Four 4.5 mm leads run through the hollow shaft of a robot's forearm drive, and something that stands still must keep them off it. The shaft's bore is Ø21 and spins at up to 3,340 rev/min. A fixed bracket, 6 mm thick, has an Ø20 bore on the same axis and two M3 threads on a 27 mm circle. Counted from the bracket's rear face, the spinning bore runs from 17 to 75 mm, and from 76 on there is a slow Ø25 bore. The leads twist by ±190° beyond it, and their plugs, two of 12.9 × 8.3 and two of 9.9 × 8.3, must pass through. The place is dry, and 300 are wanted a year.

What suits the gap between leads and shaft is a thin tube with a flange to hold it. I turn it from acetal rod, which is slippery for the twisting leads and harmless to the shaft if they ever touch.

The tube is Ø19.9, a slip fit in the bracket that leaves 0.55 mm to the spinning bore all round. Its own bore is Ø17. The larger plug's diagonal is 15.3, so it passes, and the four leads together measure about 11. That leaves a wall of 1.45 mm. The plugs go through one by one, the two larger ones first: beside three leads only a smaller one has room.

The tube reaches 79 mm from the bracket's rear face, 4 past the end of the fast bore, so the leads come out only where the surroundings turn slowly.

A flange of Ø33 × 3 takes two M3 screws and leaves room for their 5.5 mm heads.

The twisting leads would rub on a sharp edge at either end of the bore, so both are rounded, to a radius of 1.5 mm at the flange and 0.5 mm at the thin end. There the wall of 1.45 also carries a 0.5 chamfer outside, and 0.45 mm of flat is left between the two.

CAD program (OpenSCAD, mm):

```openscad
// Cable liner.

$fn = 96;
eps = 0.5;

LEAD_IN = 0.5;  // chamfer at seats and spigots
CLEAR = 3.4;  // M3

function polar(d, count, first = 0) =
    [for (k = [0 : count - 1]) let (a = first + 360 * k / count) d / 2 * [cos(a), sin(a)]];

LINER = [20, 17, 33, 3, 82];  // tube, bore, flange, flange thickness and length
LINER_SCREWS = polar(27, 2, 90);
LINER_EDGES = [1.5, 0.5];  // radii at the bore's ends, where the leads rub: at the flange and at the thin end

// Points of an arc about a centre, both ends included
function arc(centre, r, from, to, steps = 24) =
    [for (k = [0 : steps]) let (a = from + (to - from) * k / steps) centre + r * [cos(a), sin(a)]];

top = LINER[4] - LINER[3];
tube_r = LINER[0] / 2 - 0.05;
bore_r = LINER[1] / 2;

LINER_OUTSIDE = [
    [tube_r - LEAD_IN, top],
    [tube_r, top - LEAD_IN],
    [tube_r, 0],
    [LINER[2] / 2, 0],
    [LINER[2] / 2, -LINER[3]]
];

LINER_BORE = concat(
    arc([bore_r + LINER_EDGES[0], -LINER[3] + LINER_EDGES[0]], LINER_EDGES[0], 270, 180),
    arc([bore_r + LINER_EDGES[1], top - LINER_EDGES[1]], LINER_EDGES[1], 180, 90)
);

module liner_holes() {
    for (p = LINER_SCREWS)
        translate([p[0], p[1], -LINER[3] - eps])
            cylinder(d = CLEAR, h = LINER[3] + 2 * eps);
}

difference() {
    rotate_extrude()
        polygon(concat(LINER_OUTSIDE, LINER_BORE));
    liner_holes();
}
```
